We need a spacer that carries a stepper motor behind the front wall of a pump. All distances are from the motor's front face.

The motor has a 38.1 mm pilot, 1.6 mm high, and M5 screws from behind on a 47.14 mm square. It weighs about 1.05 kg and gives up to 1.9 N m. A 20 mm coupling turns with its shaft between 7.5 and 34.5 mm. The coupling's two M4 set screws, at 11.5 and 17.5 mm, must be reachable with a hex key from above once all is assembled.

The wall's inner face is at 28 mm. The wall is 1.5 mm thick with a 44.6 mm hole, and a 6 mm plate in front of it has a 44 mm locating bore. The motor must run true to that bore. We build 2,000 a year.

Truth between motor and plate decides the shape: a round body whose bore and spigot are turned in one chucking. I make it from a slug of thick 6061-T6 tube, since most of the middle is empty.

The 38.15 mm bore takes the motor's pilot and leaves 9 mm round the coupling. The spigot is 43.95 mm across and 5 mm long. It passes through the wall without touching it and enters the plate's bore by 3.5 mm.

The body is 76 mm across and 28 mm long. Its four 5.5 mm screw holes lie 33.3 mm from the axis, which leaves 1.9 mm of metal outside them. The long screws clamp the mount solidly between motor and wall.

One 10 mm hole from above, centred at 14.5 mm, reaches both set screws.

The part in CadQuery (millimetres):

```python
"""Motor mount."""

import cadquery as cq

SHEET = 1.5
MOTOR_PITCH = 47.14
MOTOR_HOLES = [(x * MOTOR_PITCH / 2, y * MOTOR_PITCH / 2) for x in (-1, 1) for y in (-1, 1)]
MOUNT_D, MOUNT_L, MOUNT_BORE, SPIGOT_D, SPIGOT_L, KEY_WAY = 76, 28, 38.15, 44, 5, 10
COUPLING_Y = -5
SET_SCREWS = (17, 23)
KEY_WAY_Z = SHEET + MOUNT_L - COUPLING_Y - sum(SET_SCREWS) / 2

mount = (
    cq.Workplane("XY")
    .circle(MOUNT_D / 2)
    .extrude(MOUNT_L)
    .faces(">Z")
    .workplane()
    .circle(SPIGOT_D / 2 - 0.025)
    .extrude(SPIGOT_L)
    .faces(">Z")
    .edges()
    .chamfer(0.5)
    .faces(">Z")
    .workplane(origin=(0, 0, 0))
    .hole(MOUNT_BORE)
    .pushPoints(MOTOR_HOLES)
    .hole(5.5)
)
key_way = cq.Workplane("XZ", origin=(0, 0, KEY_WAY_Z)).circle(KEY_WAY / 2).extrude(-MOUNT_D)

result = mount.cut(key_way)  # a key reaches both set screws
```
